The terminal box of a servo motor needs a removable lid, 6,000 a year, that keeps out a water jet and is earthed through its own seats. The rim is 86.2 x 70.2 mm outside with four M4 threads on a 79 x 62 mm pattern, and inside the screws runs a rubber gasket 2 mm thick that should be squeezed to 1.5 mm. In one long wall, cable glands 27.7 mm across their corners stand with their axes 15.8 mm below the rim; above the gasket there are 14 mm of room, screw heads included.

I die cast the lid in A380, because stops, skirt and screw holes then come out of the die to size, and metal carries the earth.

Four corner stops, 1.5 mm high, land on the rim round the screws. They set the gasket's squeeze and make the contact, so they and the rim under them must be kept free of the paint that lid and box are given.

The plate is 91 x 75 mm and 2.8 mm thick. Its middle rises another 2.8 mm, from one long side to the other, and is hollowed by as much underneath, so most of the wall stays even. Above the gasket's long sides it is left solid, 5.6 mm thick and 6.5 mm wide, and these two bars stiffen the span between the screws. They may be porous inside, which does no harm, as nothing is cut into them.

A skirt 1.8 mm thick shields the gasket from a direct jet. At the ends it hangs 4.5 mm. Along the sides it hangs only 3.2 mm, or 1.7 below the rim, because the glands' corners come up to 1.9 mm below it. The screw holes are cored with a taper, so they need no drilling.

CAD program (build123d, mm):

```python
"""Lid. z = 0 is the face that presses the gasket; the box's rim lies 1.5 below it."""

from math import radians, tan
from build123d import *

SQUEEZE = 0.75  # what is left of a gasket's thickness, in NBR of 50 Shore A, when its joint seats on metal
M3, M4 = 3, 4
CLEARANCE = {M3: 3.4, M4: 4.5}
DIE_FILLET = 1
LID, LID_T, LID_END_R, LID_EDGE_R, LID_DRAFT = (91, 75), 2.8, 2.5, 0.6, 3
CROWN_L, CROWN_H, CROWN_R = 64.5, 2.8, 1.5
SKIRT_T, END_SKIRT_H, SIDE_SKIRT_H, SIDE_SKIRT_L = 1.8, 4.5, 3.2, 83
LID_SCREWS = (79, 62)
LID_GASKET_T = 2
LID_STOP_R = 3.2
LID_HOLLOW = (58, 62)


def slope(angle):
    return tan(radians(angle))


def corners(length, width):
    return [(sx * length / 2, sy * width / 2) for sx, sy in ((1, 1), (-1, 1), (-1, -1), (1, -1))]


def outline(points, plane=Plane.XY):
    """A closed outline through points; a third number rounds that corner."""
    with BuildSketch(plane) as sketch:
        with BuildLine():
            Polyline(*[point[:2] for point in points], close=True)
        make_face()
        for x, y, radius in (point for point in points if len(point) == 3):
            fillet(sketch.vertices().sort_by_distance((x, y, 0))[0], radius)
    return sketch.sketch


def cored_pocket(mouth, depth, draft):
    """What a die's core leaves hollow: it narrows by its draft, and its floor is filleted."""
    with BuildPart() as pocket:
        extrude(mouth, abs(depth), dir=(0, 0, depth / abs(depth)), taper=draft)
        fillet(pocket.edges().group_by(Axis.Z)[0 if depth < 0 else -1], DIE_FILLET)
    return pocket.part


def corner_posts(radius):
    """Four posts round the lid screws, each run out into its corner."""
    with BuildSketch() as posts:
        for x, y in corners(*LID_SCREWS):
            with Locations((x * (1 + 10 / abs(x)), y * (1 + 10 / abs(y)))):
                RectangleRounded(20 + 2 * radius, 20 + 2 * radius, radius)
    return posts.sketch


def mirrored(half):
    """A whole outline from its right half."""
    return half + [(-point[0], *point[1:]) for point in reversed(half)]


lean, top = slope(LID_DRAFT), LID_T + CROWN_H
x, y = LID[0] / 2, LID[1] / 2
inner = 1.5 * lean
along = mirrored([(x - SKIRT_T, 0, 0.5), (x - SKIRT_T + END_SKIRT_H * inner, -END_SKIRT_H), (x - END_SKIRT_H * lean, -END_SKIRT_H),
                  (x, 0), (x - LID_T * lean, LID_T, LID_END_R), (CROWN_L / 2, LID_T, DIE_FILLET),
                  (CROWN_L / 2 - CROWN_H * 2 * lean, top, CROWN_R)])
across = mirrored([(y - END_SKIRT_H * lean, -END_SKIRT_H), (y, 0), (y - top * lean, top)])
skirt = [(y - 2 * SKIRT_T, 0.5), (y - 2 * SKIRT_T, 0), (y - SKIRT_T, 0, 0.5), (y - SKIRT_T + SIDE_SKIRT_H * inner, -SIDE_SKIRT_H),
         (y - SIDE_SKIRT_H * lean, -SIDE_SKIRT_H, 1), (y, 0), (y - SKIRT_T, 0.5)]
skirt_ends = mirrored([(SIDE_SKIRT_L / 2 - END_SKIRT_H * 2 * inner, -END_SKIRT_H), (SIDE_SKIRT_L / 2 + 2 * inner, 1)])
with BuildPart(mode=Mode.PRIVATE) as skirts:
    extrude(outline(skirt, Plane.YZ), x, both=True)
    extrude(outline(skirt_ends, Plane.XZ), LID[1], dir=(0, 1, 0), mode=Mode.INTERSECT)
    mirror(about=Plane.XZ)
with BuildSketch(Plane.XY) as stops:
    Rectangle(LID[0] - 2 * SKIRT_T + 1, LID[1] - 2 * SKIRT_T + 1)
    add(corner_posts(LID_STOP_R), mode=Mode.INTERSECT)
with BuildPart() as lid:
    extrude(outline(along, Plane.XZ), y, both=True)
    extrude(outline(across, Plane.YZ.offset(-x)), LID[0], dir=(1, 0, 0), mode=Mode.INTERSECT)
    fillet(lid.edges().filter_by(lambda edge: abs(edge.center().Y) > y - 1 and edge.center().Z > LID_T - 0.01), LID_EDGE_R)
    add(skirts.part)
    # the corner stops set how far the gasket is squeezed
    extrude(stops.sketch, -SQUEEZE * LID_GASKET_T, taper=2 * LID_DRAFT)
    with BuildSketch() as hollow:
        RectangleRounded(*LID_HOLLOW, 4)
    add(cored_pocket(hollow.sketch, CROWN_H, 2 * LID_DRAFT), mode=Mode.SUBTRACT)
    with Locations((0, 0, -SQUEEZE * LID_GASKET_T)), GridLocations(*LID_SCREWS, 2, 2):
        Cone(CLEARANCE[M4] / 2 - 0.1, CLEARANCE[M4] / 2 + 0.3, LID_T + SQUEEZE * LID_GASKET_T,
             align=(Align.CENTER, Align.CENTER, Align.MIN), mode=Mode.SUBTRACT)

result = lid.part
```
